- Job: close the top of the doorway through a hollow steel portal that carries one end of a robot's track.
- Datum: the top of the doorway's two side plates, 1,785 mm above the portal's foot plates.
- Side plates: 8 mm thick, 650 mm apart inside and 666 mm over their outer faces.
- The portal's front and back plates stand 384 mm apart inside. Each is 8 mm mild steel with a 650 × 1,785 mm opening and 625 mm of plate above it.
- Load: about 35 kN comes down on the portal. The deep plates above the opening carry it; this part keeps their lower edges in place.
- The back plate and the top plate go on after this part, so the inside of the portal is then out of reach.
- Painted steelwork, indoors, in ceramic dust.
- 80 a year, two per installation.

The plates above the door are 625 mm deep and do the bending work. What is missing is a tie between their free lower edges and a floor under the hollow space above the door. A flat plate does both, so I see no need for a folded or hollow lintel.

I make it 384 mm wide to fill the space between front and back, and 666 mm long so that it rests on the full thickness of both side plates. Its underside is then level with the top of the openings. The seams along front and back can be welded from the doorway after the portal is closed.

It is mild steel S235, 8 mm thick like the plates it joins, so it can be laser-cut from the same sheet and welds evenly. It has no holes or bends, and it is painted after welding.

CAD program (build123d, mm):

```python
"""Portal lintel."""

from typing import NamedTuple
from build123d import *

Z = Vector(0, 0, 1)
ADD, CUT = Mode.ADD, Mode.SUBTRACT
STOCK = 3  # left on a casting wherever it is machined
LEAD = 0.5  # lead-in chamfer of seats and shaft ends
PITCH = {3: 0.5, 4: 0.7, 5: 0.8, 6: 1, 8: 1.25, 10: 1.5, 12: 1.75, 16: 2, 20: 2.5, 24: 3, 30: 2}


class Holes(NamedTuple):
    """Like holes that open toward out. kind: through, flat, ream, tap or tap through."""
    points: list
    out: Vector
    d: float
    depth: float
    kind: str = "through"


class Seat(NamedTuple):
    """A round recess below a plane. core: the hole that is there before; island: a spigot left standing."""
    plane: Plane
    d: float
    depth: float
    core: float = 0
    island: float = 0
    lead: float = LEAD


class Pad(NamedTuple):
    """An oblong with round corners, milled down to a plane."""
    plane: Plane
    length: float
    width: float
    height: float = STOCK
    corner: float = 11


PORTAL_D = 400
PORTAL_PLATE = 8
DOOR_W = 650


def outline(corners):
    """A face through corners (u, v) or (u, v, radius)."""
    turning = sum(a[0] * b[1] - a[1] * b[0] for a, b in zip(corners, [*corners[1:], corners[0]]))
    with BuildSketch() as sketch:
        Polygon(*[c[:2] for c in (corners if turning > 0 else corners[::-1])], align=None)
        for u, v, r in (c for c in corners if len(c) > 2 and c[2]):
            fillet(sketch.vertices().sort_by_distance((u, v, 0))[0], r)
    return sketch.face()


def oblong(length, width, r=0, u=0, v=0):
    return [(u + i * length / 2, v + j * width / 2, r) for i, j in ((-1, -1), (1, -1), (1, 1), (-1, 1))]


def prism(plane, corners, z0, z1, mode=ADD, edge=0):
    """An extruded outline; edge rounds its far rim."""
    solid = extrude(plane.offset(z0) * outline(corners), z1 - z0, dir=plane.z_dir, mode=Mode.PRIVATE).solid()
    far = Axis(plane.origin, plane.z_dir * (z1 - z0))
    add(solid.fillet(edge, solid.faces().sort_by(far)[-1].edges()) if edge else solid, mode=mode)


def cutter(plane, d, depth):
    return Solid.make_cylinder(d / 2, depth + 0.5, plane.offset(-depth))


def chips(c):
    """The solids that a hole pattern, seat, pad or groove takes away."""
    if isinstance(c, Holes):
        mouths = [Plane(p, z_dir=c.out) for p in c.points]
        if c.kind != "tap":
            return [cutter(mouth, c.d, c.depth + 0.5 * ("through" in c.kind)) for mouth in mouths]
        hole = cutter(Plane.XY, c.d, c.depth).fuse(cutter(Plane.XY, c.d - PITCH[c.d], c.depth + 2 * PITCH[c.d]))  # the core hole goes deeper
        return [mouth * hole for mouth in mouths]
    if isinstance(c, Seat):
        rim = [(c.d, -c.lead), (c.d + 2 * c.lead + 1, 0.5)] if c.lead else [(c.d, 0.5)]
        middle = [(c.island - 2 * LEAD - 1, 0.5), (c.island, -LEAD)] if c.island else [(0, 0.5)]
        half = Plane.XZ * outline([(d / 2, z) for d, z in [(c.island, -c.depth), (c.d, -c.depth), *rim, *middle]])
        return [c.plane * Solid.revolve(half, 360, Axis.Z)]
    if isinstance(c, Pad):
        return [c.plane * Solid.extrude(outline(oblong(c.length, c.width, min(c.corner, c.width / 2 - 0.01))), Z * (c.height + 0.5))]
    return [c.plane * Solid.revolve(Plane.XZ * outline([(c.root / 2, -c.width), (c.d / 2, -c.width), (c.d / 2, 0), (c.root / 2, 0)]), 360, Axis.Z)]


def machine(cuts):
    if cuts:
        add([solid for c in cuts for solid in chips(c)], mode=CUT)


length = PORTAL_D - 2 * PORTAL_PLATE
width = DOOR_W + 2 * PORTAL_PLATE
t = PORTAL_PLATE
corner = 0
cuts = ()

with BuildPart() as part:
    prism(Plane.XY, oblong(length, width, corner), 0, t)
    machine(cuts)

result = part.part
```
